On a warehouse truck's painted ABS hood, a raised boss ends in a flat seat, 13 mm below the surface behind it. A separate top should close it flush and be replaceable once people have scratched it with tools. Measured from the seat's straight rear edge, the boss is 136 mm wide there, tapers by 2.5° a side, and ends in a 64 mm radius centred 97 mm forward. The step up to the surface behind stands 2 mm back from that rear edge, and along the sides and nose the seat's own edge is rounded to 7 mm. Foam pads, 0.8 mm when squeezed, lie on the seat. Two 4.2 × 13 mm tapping screws come up through the 3.9 mm hood, 30 and 118 mm forward. We build 200 trucks a year.

Scratches and the hood's colour decide the material: ABS, which takes the same paint. A mould for 200 small tops a year isn't worth making, so each is routed from 15 mm sheet.

Seat depth less pads gives 13 − 0.8 = 12.2 mm of thickness, and the outline repeats the boss. The top edge is rounded to 8 mm along the sides and nose, where hands and sleeves pass. The rear edge stays sharp, because there the top has to run on flush into the hood. The lower edge is rounded to 1 mm along the sides and nose. There the seat rounds away beneath it, so with both roundings the gap opens from 0.8 to 0.8 + 7 + 1 = 8.8 mm, and fingers that reach in would otherwise meet a sharp edge. At the rear the step covers the lower edge, which stays sharp.

No screw should show, so both come from below. They reach 13 − 3.9 − 0.8 = 8.3 mm into the cap. The 3.3 mm pilot holes are 9.4 mm deep, and under the drill's point 1.8 mm of skin is left.

CAD program (build123d, mm):

```python
"""Cap."""

import math
from build123d import *

HOOD_DRAFT = 2.5
BOSS_NOSE = 97
BOSS_R = 64
CAP_T = 12.2
CAP_EDGE = 8
CAP_SCREWS = [(30, 0), (118, 0)]
CAP_PILOT = (3.3, 9.4)


def belt(plane, *circles):
    """The outline of a belt laid counter-clockwise round circles (u, v, r)."""
    runs, edges = [], []
    for a, b in zip(circles, circles[1:] + circles[:1]):
        out = math.atan2(b[1] - a[1], b[0] - a[0]) - math.acos((a[2] - b[2]) / math.dist(a[:2], b[:2]))
        runs.append(out)
    rim = lambda c, t: Vector(c[0] + c[2] * math.cos(t), c[1] + c[2] * math.sin(t))
    for k, c in enumerate(circles):
        start, end = runs[k - 1], runs[k]
        edges += [Edge.make_three_point_arc(rim(c, start), rim(c, start + (end - start) % math.tau / 2), rim(c, end))] if c[2] else []
        edges.append(Edge.make_line(rim(c, end), rim(circles[(k + 1) % len(circles)], end)))
    return plane * Face(Wire(edges))


def at_z(z):
    return Plane.XY.offset(z)


def spots(plane, points):
    return [plane.location * Pos(u, v) for u, v in points]


def holes(plane, points, d, depth=None):
    """Holes into the face on this plane, against its normal; without a depth, right through."""
    with Locations(*spots(plane, points)):
        Cylinder(d / 2, depth or 3000, align=(Align.CENTER, Align.CENTER, Align.MAX if depth else Align.CENTER), mode=Mode.SUBTRACT)


def flipped(plane):
    """The same plane seen from behind: u stays, v turns round."""
    return Plane(plane.origin, plane.x_dir, -plane.z_dir)


HOOD_SLOPE = math.tan(math.radians(HOOD_DRAFT))


def boss_outline(plane, wall=0, rear=0):
    wide = BOSS_R - wall + (BOSS_NOSE - rear) * HOOD_SLOPE
    return belt(plane, (rear, wide, 0), (rear, -wide, 0), (BOSS_NOSE, 0, BOSS_R - wall))


with BuildPart() as cap:
    extrude(boss_outline(Plane.XY), CAP_T)
    fillet(cap.edges().group_by(Axis.Z)[-1].sort_by(Axis.X)[1:], CAP_EDGE)
    fillet(cap.edges().group_by(Axis.Z)[0].sort_by(Axis.X)[1:], 1)  # fingers reach this edge, as the seat rounds away beneath it
    holes(flipped(Plane.XY), CAP_SCREWS, *CAP_PILOT)  # pilots for the tapping screws
    with Locations(*spots(at_z(CAP_PILOT[1]), CAP_SCREWS)):
        Cone(CAP_PILOT[0] / 2, 0, 0.3 * CAP_PILOT[0], align=(Align.CENTER, Align.CENTER, Align.MIN), mode=Mode.SUBTRACT)

result = cap.part
```
